Three of these come with each toy robot, 300,000 a year. A child pushes one into the cannon until it latches, then fires it.

- The bore is keyed: Ø3.8 with a cross of slots, 5.0 wide and 1.6 thick.
- The tail is pushed by a fork with a 4 mm gap, 4.4 mm deep.
- After 15 mm of push a gate, 2.4 mm thick, rises to 1.0 mm from the axis. Its rear face is then 5.1 mm ahead of the dart's tail. It must hold against 3.6 N.
- Ahead of the muzzle a circle of 11 mm diameter is free.
- The spring gives at most 0.03 J. Energy in flight may be 0.08 J.
- No sharp point or edge; it will be trodden on.
- It must not fit wholly into the small-parts cylinder, 31.7 mm across and 25.4 to 57.1 mm deep.

Polypropylene bends instead of breaking underfoot, and it is light. The dart is moulded in one piece, parted through two of its ribs.

Seen from the tail, a knob 3.6 mm across and 5 mm long fits the fork. Ahead of it a 2 mm neck, 4.5 mm long with a cone in front, leaves room for the 2.4 mm gate. The gate bears on the knob's square front face: 3.6 N on a ring 0.8 mm deep is little.

The shaft has a 3.2 mm core and a cross of ribs, 4.8 mm wide and 1.4 mm thick, that matches the bore's slots. A plain round stick of the same width does not enter.

The head has a rounded tip and four fins, 9.2 mm across, which pass the free circle.

The spring's 0.03 J keeps the energy well within its limit. The small-parts cylinder sets the length (`DART_L`). A dart of 58 mm would be longer than the cylinder is deep, but would still fit lying corner to corner, where the cylinder measures √(57.1² + 31.7²) = 65.3 mm. At 68 mm the dart is 2.7 mm too long even for that. The shaft takes up the added 10 mm; head and tail don't depend on it.

CAD program (CadQuery, mm):

```python
"""Dart. Its tip lies at the origin, its tail along +Y."""

import cadquery as cq

DART_L = 68  # the small-parts cylinder measures 65.3 from corner to corner
DART_KNOB_D = 3.6
DART_KNOB_L = 5
DART_NECK_D = 2
DART_RIB = (4.8, 1.4)  # across, thick


def both(points):
    """A symmetric outline from its +X half."""
    return tuple(points) + tuple((-x, y) for x, y in reversed(points) if x)


across, thick = DART_RIB
neck, knob = DART_L - 11, DART_L - DART_KNOB_L
dart = (
    cq.Workplane("XY")
    .moveTo(0, 0)
    .spline([(2, 2.6), (2.7, 8), (2.5, 13), (1.9, 16.5)], tangents=[(1, 0), (-0.3, 1)], includeCurrent=True)
    .polyline([(2.6, 17), (2.6, 18), (1.6, 18.3), (1.6, neck), (DART_NECK_D / 2, neck + 1.5), (DART_NECK_D / 2, knob), (DART_KNOB_D / 2, knob),
               (DART_KNOB_D / 2, DART_L - 0.8), (DART_KNOB_D / 2 - 0.5, DART_L), (0, DART_L)], includeCurrent=True)
    .close()
    .revolve(360, (0, 0), (0, 1))
)
for plane in ("XY", "ZY"):
    rib = (
        cq.Workplane(plane)
        .polyline(both(((1.2, 0.7), (3.3, 3.5), (4.4, 7.5), (4.6, 12), (2.2, 16.2), (across / 2, 17.5), (across / 2, neck - 0.2))))
        .close()
        .extrude(thick / 2, both=True)
    )
    dart = dart.union(rib)

result = dart
```
